We need the built-in reference weight for a 120 g balance, 3,000 a year. A lift raises and lowers it; nothing else guides it. Datum: the pan's axis, z from the bench.

- Parked, it rests on the lift's flat ring at z 72. The ring has a 39 hole and is 49 across.
- A spring leaf with a 26 hole presses on its top at z 76.
- To calibrate, it is set down on the pan's post. The seat is a flat of 20 diameter at z 68, with a cone in the middle, 11.6 at its foot, 8 at its top and 1.2 high. An 8 mm stem continues upward through the weight.
- Parked, it must clear the seat by 1 to 3.
- It must find its centre again after each cycle.

Its mass should lie between 50 and 80 g and stay constant for years, close to a strong magnet.

The magnet nearby and the demand for constant mass decide the material: stainless 316, which is practically non-magnetic and doesn't rust. I turn it from bar on both sides and polish it, so that it holds little dirt.

It is a disc, 46 mm across and 4 mm thick, which fills the height between lift and spring leaf. Below it a spigot 2 mm deep tapers from 38 to 34 mm and centres the weight in the lift's 39 mm hole. The spigot's underside is also the face that lands on the post. Parked, it is at z 70, 2 mm above the seat. A 12 mm hole clears the stem and drops over the seat's cone with 0.2 mm of play, so the weight lands in the same place each time. The volume is 8.0 cm³, which gives 64 g, just over half the balance's range.

CAD program (FreeCAD, mm):

```python
"""Calibration weight. z = 0 is the face that rests on the lift, 72 above the bench."""

import FreeCAD as App
import Part
from FreeCAD import Vector

WEIGHT_D = 46
WEIGHT_H = 4
WEIGHT_SPIGOT = 2
WEIGHT_HOLE = 12


def turned(*profile):
    """A solid of revolution about z from (radius, z) corners."""
    points = [Vector(r, 0, z) for r, z in profile]
    face = Part.Face(Part.makePolygon(points + points[:1]))
    return face.revolve(Vector(0, 0, 0), Vector(0, 0, 1), 360)


def weight_profile():
    hole, r = WEIGHT_HOLE / 2, WEIGHT_D / 2
    return [
        (hole, -WEIGHT_SPIGOT),
        (17, -WEIGHT_SPIGOT),
        (19, 0),
        (r - 0.3, 0),
        (r, 0.3),
        (r, WEIGHT_H - 0.3),
        (r - 0.3, WEIGHT_H),
        (hole, WEIGHT_H),
    ]


result = turned(*weight_profile())
Part.show(result)
```
